Two of these false floors stand side by side on aquarium glass, inside 495 x 244 mm, and hold up gravel while water is drawn through. They are identical. Datum: plate centre on the glass, rear +y.

- **Riser or cap at (±93.5, 90):** a 29.6 mm flange seats at z 15.05. Below it hang a 25 mm spigot, two opposite ears (70° wide, 29.6 mm across, 3.4 to 6.4 mm under the seat, entering at −18° from x) and two spring tongues on y, 14 mm long. It turns 90° clockwise and clicks.
- **Clips at y −77.25, −14.25, 48.75:** backs 26 x 1.6 mm lie on the glass across the seam; jaws hook at z 9, 5.5 mm from the seam, on legs 6.5 mm from it.

Gravel: 2 mm grains, 1 kPa, sag under 1 mm, 15% open. A knock lifts one ear with 125 N. Users may need to open either side to water. 120,000 a year.

The plate must be stiff, finely slotted and heavier than water. HIPS, injection moulded, does this; polypropylene would float before the gravel is in.

The plate is 235 x 228 mm with a 2 mm wall. Slots 1.5 mm wide hold the grains, and most widen to 1.9 mm below so that none wedge. They open 20% of the deck. Six cross ribs, each on three legs, span 60 mm at most and sag about 0.07 mm.

Each port has two 3 mm ledges between keyways, and two posts that stop the ears and carry the noses for the tongues. Deep ribs brace the ports against the knock.

Three ribs at each clip have a square hook at z 9. The slot above forms it, so the mould needs no slide. Notches take the clips' backs.

Two panels in each side skirt, 0.8 mm thick between 0.3 mm score lines, fold off to let water through.

The part in CadQuery (millimetres):

```python
"""Filter plate."""

import cadquery as cq
from math import asin, degrees, radians, tan

DRAFT, SEAT_DRAFT, CORE_DRAFT = 1, 0.6, 0.5  # degrees: walls and port cups; the default of lean(), not used in this part; ribs, posts and parallel slots
ROOT_R = 0.4  # inside corners
PLAY = 0.2
PLATE_W, PLATE_D, FRONT_H, REAR_H = 235, 228, 13, 22
CORNER_R, EDGE_R = 3, 1
WALL = 2
SLOT_W, SLOT_PITCH, SLOTS, REAR_SLOTS = 1.5, 5.7, 40, 25
SLOT_FLARE = 6  # the slots open downward, so that no grain wedges in them
STRIPS, FIRST_STRIP, STRIP_PITCH, STRIP_W, BORDER = 6, 21, 31.5, 4.5, 4
RIB_T, RIB_H = 1.2, 4  # cross ribs under the strips
BRACE_H = 11  # the last cross rib and those round the ports
LEGS, LEG_L, LEG_PITCH = 3, 14, 10 * SLOT_PITCH  # legs under each rib
PANEL_L, PANEL_H, PANEL_T = 24, 8, 0.8  # break-out panels in the side skirts, which fold off along the step at their top
SCORE_W, SCORE_T = 1.5, 0.3  # the score lines at their ends
PORT_D = 30
PORT_DEPTH, PORT_INSET = 6, 24
LEDGE_T = 3
CUP_WALL = 1.6
SPIGOT_D = 25
EAR_T = 3
EAR_GAP = 2 * PLAY
EAR_ARC, KEYWAY_ARC, LOCK_TURN, EAR_AT = 70, 74, 90, -18  # degrees; the tongues lie on y, and the ears EAR_AT from x
LEAD, LEAD_ANGLE = 0.6, 12  # chamfers, and the ramp that leads an ear under the ledge
TONGUE_W = 8.5
NOSE_AT, NOSE_H, NOSE_DEPTH = 26, 3, 0.6  # the noses: degrees from x, height over the glass, reach into the tongues' path
NOSE_IN = 22  # the flank that locks, degrees from the tangent
NOSE_OUT = 50  # the one that unlocks, degrees from the tongue's face at the crest: it cams dry, and still holds while the riser's upper tube is swivelled
CLIP_L = 26
CLIP_T = 1.6
HOOKS, HOOK_PITCH, HOOK_Z, HOOK_DEPTH = 3, 9, 9, 0.7  # square hooks on ribs inside the skirt
WINDOW_W = 1.3  # at the hooks, of the outermost slot above them
SLOPE = (REAR_H - FRONT_H) / PLATE_D
DECK = cq.Plane(origin=(0, 0, (FRONT_H + REAR_H) / 2), xDir=(1, 0, 0), normal=(0, -SLOPE, 1))
STRIP_YS = [FIRST_STRIP - PLATE_D / 2 + i * STRIP_PITCH for i in range(STRIPS)]
BAND_YS = [y + STRIP_PITCH / 2 for y in STRIP_YS[:-1]]
CLIP_YS, PANEL_YS = BAND_YS[0::2], BAND_YS[1::2]
WINDOW_X = (SLOTS - 1) / 2 * SLOT_PITCH
HOOK_ROOT = PLATE_W / 2 - WINDOW_X - WINDOW_W / 2  # from the seam
PORT_X, PORT_Y = PLATE_W / 2 - PORT_INSET, PLATE_D / 2 - PORT_INSET
LEDGE_Z = REAR_H - SLOPE * PORT_INSET - PORT_DEPTH
EAR_TOP = -LEDGE_T - EAR_GAP
FOOT_Z = EAR_TOP - EAR_T
HEEL_AT = degrees(asin(TONGUE_W / SPIGOT_D))  # a tongue bends along its middle, and meets the nose with its heel, so far round


def lean(length, angle=SEAT_DRAFT):
    """What a drafted wall gains over a length."""
    return length * tan(radians(angle))


def deck_z(y):
    return DECK.origin.z + SLOPE * y


def above_deck(inset):
    """All that lies over the deck, or over a plane so far under it."""
    return cq.Workplane(DECK).workplane(offset=-inset).rect(2 * PLATE_W, 2 * PLATE_D).extrude(2 * REAR_H)


def plate_body(inset=0):
    outline = cq.Sketch().rect(PLATE_W - 2 * inset, PLATE_D - 2 * inset).vertices().fillet(CORNER_R - inset)
    return (
        cq.Workplane("XY")
        .placeSketch(outline)
        .extrude(REAR_H + 1, taper=DRAFT)
        .cut(above_deck(inset))
        .faces(">Z")
        .edges()
        .fillet(ROOT_R if inset else EDGE_R)
    )


def port_ledge():
    """Runs clockwise from a keyway's edge on +x, where a ramp leads the ear under it."""
    inner_r = SPIGOT_D / 2 + PLAY
    outer_r = inner_r + (PORT_D + CUP_WALL - SPIGOT_D) / 2
    ramp = (
        cq.Workplane("XY", origin=(0, 0, LEAD / 2 - LEDGE_T))
        .transformed(rotate=(LEAD_ANGLE, 0, 0))
        .rect(2 * PORT_D, 2 * PORT_D)
        .extrude(-PORT_D)
    )
    return (
        cq.Workplane("XZ")
        .polyline([(inner_r, 0), (inner_r, LEAD - LEDGE_T), (inner_r + LEAD, -LEDGE_T), (outer_r, -LEDGE_T), (outer_r, 0)])
        .close()
        .revolve(180 - KEYWAY_ARC, (0, 0, 0), (0, -1, 0))
        .cut(ramp)
    )


def port_stop():
    """A post that stands on the glass, with a nose that ends flush with its sides."""
    arc, rise = 180 - LOCK_TURN - (EAR_ARC + KEYWAY_ARC) / 2, NOSE_DEPTH + 2 * PLAY
    crest = SPIGOT_D / 2 - NOSE_DEPTH
    nose = (
        cq.Workplane("XY", origin=(0, 0, -LEDGE_Z))
        .polyline([
            (crest, -PLAY),
            (crest + rise, -PLAY - rise / tan(radians(NOSE_OUT - HEEL_AT))),
            (crest + 2 * rise, 0),
            (crest + rise, PLAY + rise / tan(radians(NOSE_IN))),
            (crest, PLAY),
        ])
        .close()
        .extrude(NOSE_H)
        .rotate((0, 0, 0), (0, 0, 1), NOSE_AT)
    )
    top, height = -LEDGE_T / 2, LEDGE_Z - LEDGE_T / 2
    inner_r, outer_r, draft = SPIGOT_D / 2 + PLAY, (PORT_D + CUP_WALL) / 2, lean(height, CORE_DRAFT)
    ring = (
        cq.Workplane("XZ")
        .polyline([(inner_r, top), (inner_r + draft, -LEDGE_Z), (outer_r - draft, -LEDGE_Z), (outer_r, top)])
        .close()
        .revolve(360, (0, 0, 0), (0, 1, 0))
    )
    half_w = PORT_D * tan(radians(arc / 2))
    sector = (
        cq.Workplane("XY", origin=(0, 0, top))
        .polyline([(0, 0), (PORT_D, -half_w), (PORT_D, half_w)])
        .close()
        .extrude(-height, taper=CORE_DRAFT)
        .rotate((0, 0, 0), (0, 0, 1), EAR_AT + (KEYWAY_ARC + arc) / 2)
    )
    return ring.union(nose).intersect(sector)


def port_seat():
    """The cup under a port: two ledges between keyways, and two stops that stand on the glass and carry the noses."""
    ledge, stop = port_ledge(), port_stop()
    top = PORT_DEPTH - WALL / 2
    seat = (
        cq.Workplane("XZ")
        .polyline([
            (0, 0),
            (PORT_D / 2, 0),
            (PORT_D / 2 + lean(-FOOT_Z, DRAFT), FOOT_Z),
            (PORT_D / 2 + CUP_WALL, FOOT_Z),
            (PORT_D / 2 + CUP_WALL + lean(top - FOOT_Z, DRAFT), top),
            (0, top),
        ])
        .close()
        .revolve(360, (0, 0, 0), (0, 1, 0))
    )
    for turn in (0, 180):
        seat = seat.union(ledge.rotate((0, 0, 0), (0, 0, 1), EAR_AT - KEYWAY_ARC / 2 + turn))
    for turn in (0, 180):
        seat = seat.union(stop.rotate((0, 0, 0), (0, 0, 1), turn))
    return seat


def port_well():
    """With the chamfered hole through the ledges, down to the noses."""
    hole_r, bottom = SPIGOT_D / 2 + PLAY, NOSE_H - LEDGE_Z
    rim_r = hole_r + lean(-bottom, CORE_DRAFT)
    return (
        cq.Workplane("XZ")
        .polyline([
            (0, bottom),
            (hole_r, bottom),
            (rim_r, -LEAD),
            (rim_r + LEAD, 0),
            (PORT_D / 2, 0),
            (PORT_D / 2 + lean(2 * PORT_DEPTH, DRAFT), 2 * PORT_DEPTH),
            (0, 2 * PORT_DEPTH),
        ])
        .close()
        .revolve(360, (0, 0, 0), (0, 1, 0))
    )


def parallel_slots():
    """The slots that have ribs under them: the rear band, and the outermost ones over the clips, which leave a square hook on each rib."""
    start, end = STRIP_YS[-1] + STRIP_W / 2, PLATE_D / 2 - BORDER
    rear = (
        cq.Workplane("XY", origin=(0, (start + end) / 2, REAR_H))
        .rarray(SLOT_PITCH, 1, REAR_SLOTS, 1)
        .rect(SLOT_W, end - start)
        .extrude(deck_z(STRIP_YS[-1]) - WALL - REAR_H, taper=CORE_DRAFT)
    )
    flare = 2 * lean(REAR_H - HOOK_Z, CORE_DRAFT)
    windows = (
        cq.Workplane("XY", origin=(0, 0, REAR_H))
        .pushPoints([(x, y) for y in CLIP_YS for x in (-WINDOW_X, WINDOW_X)])
        .rect(WINDOW_W + flare, STRIP_PITCH - STRIP_W + flare)
        .extrude(HOOK_Z - REAR_H, taper=CORE_DRAFT)
    )
    return rear.union(windows)


def port_braces():
    top = deck_z(PLATE_D / 2)
    depth = top - (deck_z(PORT_Y) - WALL - BRACE_H)
    length = (PLATE_D - WALL) / 2 - STRIP_YS[-1]
    across = (
        cq.Workplane("XY", origin=(0, PORT_Y, top))
        .rect(PLATE_W - WALL, RIB_T)
        .extrude(-depth, taper=CORE_DRAFT)
    )
    along = (
        cq.Workplane("XY", origin=(0, STRIP_YS[-1] + length / 2, top))
        .pushPoints([(-PORT_X, 0), (PORT_X, 0)])
        .rect(RIB_T, length)
        .extrude(-depth, taper=CORE_DRAFT)
    )
    ports = (
        cq.Workplane("XY")
        .pushPoints([(-PORT_X, PORT_Y), (PORT_X, PORT_Y)])
        .circle((PORT_D + CUP_WALL) / 2)
        .extrude(2 * top)
    )
    return across.union(along).cut(above_deck(WALL)).cut(ports)


plate = plate_body().cut(plate_body(WALL))

# Break-out panels between score lines
panel_x, score_x = PLATE_W / 2 - PANEL_T, PLATE_W / 2 - SCORE_T
score_y0, score_y1 = (PANEL_L - SCORE_W) / 2, (PANEL_L + SCORE_W) / 2
side = [
    (score_x, -score_y1), (score_x, -score_y0), (panel_x, -score_y0),
    (panel_x, score_y0), (score_x, score_y0), (score_x, score_y1),
]
panel = (
    cq.Workplane("XY")
    .polyline(side + [(-x, -y) for x, y in side])
    .close()
    .extrude(PANEL_H, taper=DRAFT)
)
for y in PANEL_YS:
    plate = plate.cut(panel.translate((0, y, 0)))

# Hook ribs for the clips' jaws, and notches for their backs
rib_l = HOOK_ROOT + HOOK_DEPTH - WALL / 2
for y in CLIP_YS:
    root_z = deck_z(y) - WALL / 2
    ribs = (
        cq.Workplane("XY", origin=(0, y, root_z))
        .rarray(PLATE_W - WALL - rib_l, HOOK_PITCH, 2, HOOKS)
        .rect(rib_l, RIB_T)
        .extrude(-root_z, taper=CORE_DRAFT)
    )
    notch = cq.Workplane("XY", origin=(0, y, 0)).box(PLATE_W + WALL, CLIP_L + 2 * PLAY, 2 * (CLIP_T + PLAY))
    plate = plate.union(ribs).cut(notch)

# Cross ribs and legs carry the gravel and let the water pass under them
for y in STRIP_YS:
    root_z = deck_z(y) - WALL / 2
    root = cq.Workplane("XY", origin=(0, y, root_z))
    rib = root.rect(PLATE_W - WALL, RIB_T).extrude(
        -WALL / 2 - (BRACE_H if y == STRIP_YS[-1] else RIB_H), taper=CORE_DRAFT
    )
    legs = (
        cq.Workplane("XY", origin=(0, y, root_z))
        .rarray(LEG_PITCH, 1, LEGS, 1)
        .rect(RIB_T, LEG_L)
        .extrude(-root_z, taper=CORE_DRAFT)
    )
    plate = plate.union(rib).union(legs)

# Deep ribs brace the ports against a push on the riser, and carry the long rear bars
plate = plate.union(port_braces())

# A port in each rear corner
seat, well = port_seat(), port_well()
for x in (-PORT_X, PORT_X):
    plate = plate.union(seat.translate((x, PORT_Y, LEDGE_Z)))
for x in (-PORT_X, PORT_X):
    plate = plate.cut(well.translate((x, PORT_Y, LEDGE_Z)))

# Seven bands of slots; the last lies between the ports
starts = [BORDER - PLATE_D / 2] + [y + STRIP_W / 2 for y in STRIP_YS[:-1]]
flare = 2 * lean(WALL, SLOT_FLARE)
for start, strip_y in zip(starts, STRIP_YS):
    end = strip_y - STRIP_W / 2
    y = (start + end) / 2
    slots = (
        cq.Workplane(DECK)
        .workplane(offset=-WALL)
        .center(0, y)
        .rarray(SLOT_PITCH, 1, SLOTS - 2 if y in CLIP_YS else SLOTS, 1)
        .rect(SLOT_W + flare, end - start + flare)
        .extrude(WALL, taper=SLOT_FLARE)
    )
    plate = plate.cut(slots)
plate = plate.cut(parallel_slots())

result = plate
```
